A fridge door's upper hinge plate lies flat, but the cabinet offers only an upright front to fix it to. This part joins the two, hidden under the cabinet's cover.

Datum: the shell's outer corner, where front, right side and roof meet.
- Cabinet: two M5 threads behind the front skin, 13.2 and 65.2 mm from the right side and 8.7 mm below the roof.
- Hinge plate: its top face is 17.2 mm below the roof. Two M5 screws come up through it, 51.2 and 79.2 mm from the right side and 12.5 mm in front of the cabinet. They reach 9 mm above the plate.
- Cover: its underside is level with the roof, its front edge 46 mm in front.
- The door's pin loads the plate with 110 N in any horizontal direction, 15 mm from the right side, 27 mm in front and 31 mm below the roof.
- 3,000 a year.

Two screws arrive from the front and two from below, so a solid bar is the simplest joint: it needs no folding or welding, only sawing, drilling and tapping in a jig. Aluminium 6061-T6 cuts quickly and holds an M5 thread well over the 9 mm that the hinge screws use.

The bar is 88 mm long, 25 mm deep and 16 mm high. It fills the space between hinge plate and cover but for 1.2 mm, so the cover never rests on it.

The plate's threads lie at mid depth. The left cabinet screw passes between them in a 5.5 mm clearance hole, with almost 9 mm of metal on each side.

A forward pull tips the bar about its upper rear edge: 110 N x 30 mm over 7.5 mm is about 440 N on the two M5 screws together, a light load for them.

CAD program (CadQuery, mm):

```python
"""Hinge block. A bar on the cabinet's front, under its cover, tapped for the upper hinge

Origin: on the floor, midway across the cabinet and 47 mm in front of its front skin; x runs right, y rearward, z up.
The datum, the shell's outer corner, is at (299.2, 47, 899.2).
"""

import cadquery as cq

HEIGHT = 900
PLATE = 3
FACE_Y = 47
DOOR_H = 783
DOOR_Z = 92
BLOCK_X = (208, 296)
BLOCK_SECTION = (25, 16)
UPPER_HINGE_Z = DOOR_Z + DOOR_H + 4
UPPER_HINGE_SCREWS = [(x, FACE_Y - BLOCK_SECTION[0] / 2) for x in (220, 248)]  # x, y
BLOCK_SCREWS = [(x, HEIGHT - 9.5) for x in (234, 286)]  # x, z

depth, height = BLOCK_SECTION
bar = cq.Workplane("XY", origin=(BLOCK_X[0], FACE_Y - depth, UPPER_HINGE_Z + PLATE)).box(
    BLOCK_X[1] - BLOCK_X[0], depth, height, centered=False
)

block_holes = (
    cq.Workplane("XZ", origin=(0, FACE_Y, 0))
    .pushPoints(BLOCK_SCREWS)
    .circle(5.5 / 2)
    .extrude(depth)
)
hinge_holes = (
    cq.Workplane("XY", origin=(0, 0, UPPER_HINGE_Z))
    .pushPoints(UPPER_HINGE_SCREWS)
    .circle(5 / 2)
    .extrude(PLATE + height)
)

result = bar.cut(block_holes).cut(hinge_holes)
```
